Design the left side of a see-through cover that keeps fingers off the circuit boards of a small indoor robot, ten a year. The cover is 123.5 mm long outside and drops into a metal tray with 0.5 mm play; the lid's underside is 105.2 mm above this wall's bottom edge, and up to 100 N may come down through it. Taking the middle of the bottom edge as datum, with y towards the back, an M2.5 screw comes through the tray's rim at y = 53, 4.2 mm up, into a knurled brass insert 3.5 mm in diameter with a 4.8 mm flange on the inside, and a light sensor's tube, 8 mm in diameter with a 7 mm nose, looks out at y = −54.5, 99.2 mm up.

The screw that holds the cover down sits close to the bottom edge, and a thread cut in acrylic there could crack. The brass insert avoids that, and its flange takes the screw's pull on the inside face.

- Panel: 3 mm tinted acrylic, laser-cut to 123.5 × 105.2 mm. It runs the cover's full length, so the end walls butt against its inner face and are cemented there.
- Insert hole: 3.6 mm, leaving 0.05 mm all round for cement. It is drilled after laser cutting. 2.4 mm of acrylic remains below it.
- Sensor hole: 7.2 mm passes the nose and stops the 8 mm tube. The tube's side stays 0.25 mm clear of a 3 mm front wall.

The panel is annealed before cementing, because solvent crazes acrylic that still holds stress from cutting. A further 7 mm hole near the top stays open.

The model, in CadQuery:

```python
"""Left wall, drawn lying on its inner face. The origin is the middle of the bottom edge; x runs towards the robot's back (the brief's y), y up the wall and z outwards.
The heights TRAY_Z, RIM_SCREW_Z, SENSOR_Z and LID_TOP are counted from the floor under the robot, and COVER_Z is the wall's bottom edge."""

import cadquery as cq

SHEET = 0.76
TRAY_Z = 52.5
TRAY_TOP = TRAY_Z + SHEET
LEFT_SCREW_Y = 53
RIM_SCREW_Z = 57.5
PANEL = 3
COVER_L = 123.5
LID_TOP = 161.5
COVER_Z = TRAY_TOP + 0.07  # it stands on the inside radius of the rim
INSERT_D = 3.5
INSERT_HOLE = INSERT_D + 0.1  # room for their cement
WALL_H = LID_TOP - PANEL - COVER_Z
SENSOR_Z = 152.5
LEFT_SENSOR_Y = -54.5
SENSOR_NOSE_D = 7
SENSOR_HOLE = SENSOR_NOSE_D + 0.2
LEFT_HOLES = [(-21, SENSOR_Z, 7), (LEFT_SENSOR_Y, SENSOR_Z, SENSOR_HOLE)]


def wall(length, holes=()):
    panel = cq.Workplane("XY").box(length, WALL_H, PANEL, centered=(True, False, False))
    for along, z, d in holes:
        hole = cq.Workplane("XY").center(along, z - COVER_Z).circle(d / 2).extrude(PANEL)
        panel = panel.cut(hole)
    return panel


result = wall(COVER_L, [*LEFT_HOLES, (LEFT_SCREW_Y, RIM_SCREW_Z, INSERT_HOLE)])
```
